The air controls of a coating robot need a housing on the outside of its left column. The column has four M4 threads, 26 mm apart front to back and 145 mm in height, and a cable hole 13 mm behind and 108 mm above the lower front one. A 6.6 mm hole, 11 mm behind and 133 mm above the same thread, lets a key reach the tension screw of the robot's X belt.

In front the operator uses a gauge (40 mm thread, 40 mm deep), a regulator (30 mm thread, 47 deep) and a needle valve (12 mm thread, 52 deep). A solenoid manifold 48 mm wide, with valves reaching 40 mm forward, fixes to the back by two M3 threads 36 mm apart, where shop air enters by an M12 fitting. Three M12 fittings send tubes upward. Mist settles outside, all fittings need hand access, and 400 are built a year.

Hand access decides the shape: a tray with its back to the column and its whole outer side open, to be closed by a lid. At 400 a year a moulding tool wouldn't pay, so it is cut by laser from 1.5 mm steel, bent and powder coated.

The box is 76 mm wide, 205 high and 100 deep. Depth comes from the needle valve and the solenoid valves, which face each other: 52 + 40 + 1.5 mm of sheet leaves 6.5 mm between them.

Gauge, needle valve and regulator stand one above another in front. The three outlets are in the top, where the tubes leave upward, and the air inlet is low at the back.

Four walls fold from one base, with reliefs where two bends meet. Holes for three lid screws lie near the open edge, one in the top and two in the bottom.

A closed base would cover the column's key hole, and the X belt couldn't be tightened with the box in place. So the base has an 8 mm hole in line with it, 28 mm behind the front and 153 mm above the bottom; the gauge stands in the key's way there, and is taken out first, once the lid is off.

CAD program (CadQuery, mm):

```python
"""Air box. A tray that is open to the left. Its corners have bend reliefs.
The origin is the middle of its lower front edge, with X toward the column, Y to the rear and Z up."""

import cadquery as cq

CLEAR = {3: 3.4, 4: 4.5, 5: 5.5, 6: 6.6}

SHEET, CORNER_GAP = 1.5, 0.4  # sheet thickness, and the gap between neighbouring walls
AIR_W = 76
AIR_H = 205
AIR_D = 100
GAUGE_Z, THROTTLE_Z, REGULATOR_Z = 153, 102, 50
BULKHEADS = ((-22, 40), (-22, 62), (-19, 84))
AIR_BOX_SCREWS, AIR_LID_SCREWS, AIR_CABLE = ((17, 43), (20, 165)), (-29, 16), (30, 128)
FILTER_Z, MANIFOLD_Z, MANIFOLD_HOLES = 22, 78, (-18, 18)
BELT_KEY, BELT_KEY_D = (28, 153), 8  # way for the key to the X belt's tension screw, in line with the column's hole

t, half = SHEET, AIR_W / 2
fold, rim = half - 2 * t, -half


def block(xs, ys, zs):
    size = [abs(b - a) for a, b in (xs, ys, zs)]
    return cq.Workplane("XY").box(*size, centered=False).translate((min(xs), min(ys), min(zs)))


def channel(plane, width, length):
    """A U of sheet, open to the left, with bends of inside radius t. It reaches length / 2 to both sides of plane."""
    return (
        plane.moveTo(rim, 0)
        .lineTo(fold, 0)
        .tangentArcPoint((half, 2 * t), relative=False)
        .lineTo(half, width - 2 * t)
        .tangentArcPoint((fold, width), relative=False)
        .lineTo(rim, width)
        .lineTo(rim, width - t)
        .lineTo(fold, width - t)
        .tangentArcPoint((half - t, width - 2 * t), relative=False)
        .lineTo(half - t, 2 * t)
        .tangentArcPoint((fold, t), relative=False)
        .lineTo(rim, t)
        .close()
        .extrude(length / 2, both=True)
    )


box = block((half - t, half), (2 * t, AIR_D - 2 * t), (2 * t, AIR_H - 2 * t))
box = box.union(channel(cq.Workplane("XY", origin=(0, 0, AIR_H / 2)), AIR_D, AIR_H - 6 * t))
box = box.union(channel(cq.Workplane("XZ", origin=(0, AIR_D / 2, 0)), AIR_H, AIR_D - 6 * t))
for side, y, z in ((-1, 0, 0), (1, AIR_D, AIR_H)):
    box = box.union(block((rim, fold - t), (y, y - side * t), (0, AIR_H)))
    box = box.union(block((rim, fold - t), (t + CORNER_GAP, AIR_D - t - CORNER_GAP), (z, z - side * t)))

# front
for z, d in ((GAUGE_Z, 40.4), (THROTTLE_Z, 12.4), (REGULATOR_Z, 30.4)):
    box = box.copyWorkplane(cq.Workplane("XZ")).pushPoints([(0, z)]).hole(d, t)

# rear
box = (
    box.copyWorkplane(cq.Workplane("ZX", origin=(0, AIR_D, 0)))
    .pushPoints([(FILTER_Z, 0)])
    .hole(12.4, t)
    .pushPoints([(MANIFOLD_Z, x) for x in MANIFOLD_HOLES])
    .hole(3.8, t)
)

# top
box = (
    box.copyWorkplane(cq.Workplane("XY", origin=(0, 0, AIR_H)))
    .pushPoints(BULKHEADS)
    .hole(12.4, t)
    .pushPoints([AIR_LID_SCREWS])
    .hole(3.8, t)
)

# bottom
box = (
    box.copyWorkplane(cq.Workplane("XY"))
    .pushPoints([AIR_LID_SCREWS, (AIR_LID_SCREWS[0], AIR_D - AIR_LID_SCREWS[1])])
    .circle(3.8 / 2)
    .cutBlind(t)
)

# right
box = (
    box.copyWorkplane(cq.Workplane("YZ", origin=(half, 0, 0)))
    .pushPoints([(y, z) for y in AIR_BOX_SCREWS[0] for z in AIR_BOX_SCREWS[1]])
    .hole(CLEAR[4], t)
    .pushPoints([AIR_CABLE])
    .hole(10, t)
    .pushPoints([BELT_KEY])
    .hole(BELT_KEY_D, t)
)

result = box
```
